Three push buttons on a coil winder's panel start a run, reset it and change the display. Each one passes a fingertip's push through the panel to a small switch behind it. Heights are from the shoulder of the switch's plunger at rest, along its axis.

- Plunger: 7 mm across, with a pin 3.5 mm in diameter and 3 mm long on its shoulder. The button has to stay on this pin.
- Stroke: 0.5 mm, at about 2.5 N. Fully pressed, the shoulder is level with the switch's case.
- Panel: its wall lies between heights 3.4 and 6.0, with a 6.8 mm hole on the axis.
- The button must be easy to find by touch, and still stand proud when pressed.
- It must not come out through the panel, nor hold its switch down.
- 6,000 a year, for use indoors among dust.

The switch has its own spring and stop, so the button only has to reach through the panel and stay in place. At 6,000 a year a small ABS moulding suits it.

- **Grip:** the socket is 0.075 mm smaller than the 3.5 mm pin, so it holds by a push fit without glue.
- **Stem:** 6.5 mm across, which leaves at least 0.15 mm all round in the panel's hole. It is 10 mm long, so it stands 4 mm proud at rest and 3.5 mm when pressed.
- **Collar:** 8.9 mm across, too wide for the 6.8 mm hole, so the button cannot be pulled out. It stops 0.5 mm behind the panel; if it touched, the panel could hold the switch down. Its underside stays 1.7 mm clear of the switch's case at full stroke.
- **Core:** the socket runs on to 1.5 mm below the top. That keeps the stem's walls near 1.5 mm; solid, it would sink.

CAD program (build123d, mm):

```python
"""Button. Pushed onto its switch; the collar keeps it behind the panel."""

from build123d import *

PUSH_FIT = 0.075  # off a moulded socket that grips a shaft
PANEL_T = 9
PANEL_WALL = 2.6
OVERLAY_SINK = 0.3
KEY_SWITCH_H = 9.5
KEY_PLAY = 0.2
BUTTON_D, BUTTON_PROUD, BUTTON_TRAVEL = 6.5, 4, 0.5
BUTTON_COLLAR, BUTTON_PLAY = 1.2, 0.5  # the collar stands clear of the panel, so that no switch is held down
TACT = (12, 12, 3.5)
PLUNGER_PIN = 3.5
PANEL_INSIDE = PANEL_T - PANEL_WALL
OVERLAY_BED = PANEL_T - OVERLAY_SINK
LOGIC_TOP = OVERLAY_BED - KEY_PLAY - KEY_SWITCH_H
BUTTON_FOOT = LOGIC_TOP + TACT[2] + BUTTON_TRAVEL


def section(*points):
    """A half section (radius, z) to revolve about z."""
    with BuildSketch(Plane.XZ) as half:
        Polygon(*points, align=None)
    return half.sketch


collar, top, stem = PANEL_INSIDE - BUTTON_PLAY - BUTTON_FOOT, PANEL_T + BUTTON_PROUD - BUTTON_FOOT, BUTTON_D / 2
bore, rim = (PLUNGER_PIN - PUSH_FIT) / 2, stem + BUTTON_COLLAR
with BuildPart() as button:
    revolve(section((bore, 0), (stem - 0.05, 0), (stem, collar - BUTTON_COLLAR), (rim, collar - BUTTON_COLLAR), (rim, collar),
                    (stem, collar), (stem - 0.15, top), (0, top), (0, top - 1.5), (bore - 0.15, top - 1.5), (bore, 3)), Axis.Z)
    fillet(button.edges().sort_by(Axis.Z)[-1], 0.6)

result = button.part
```
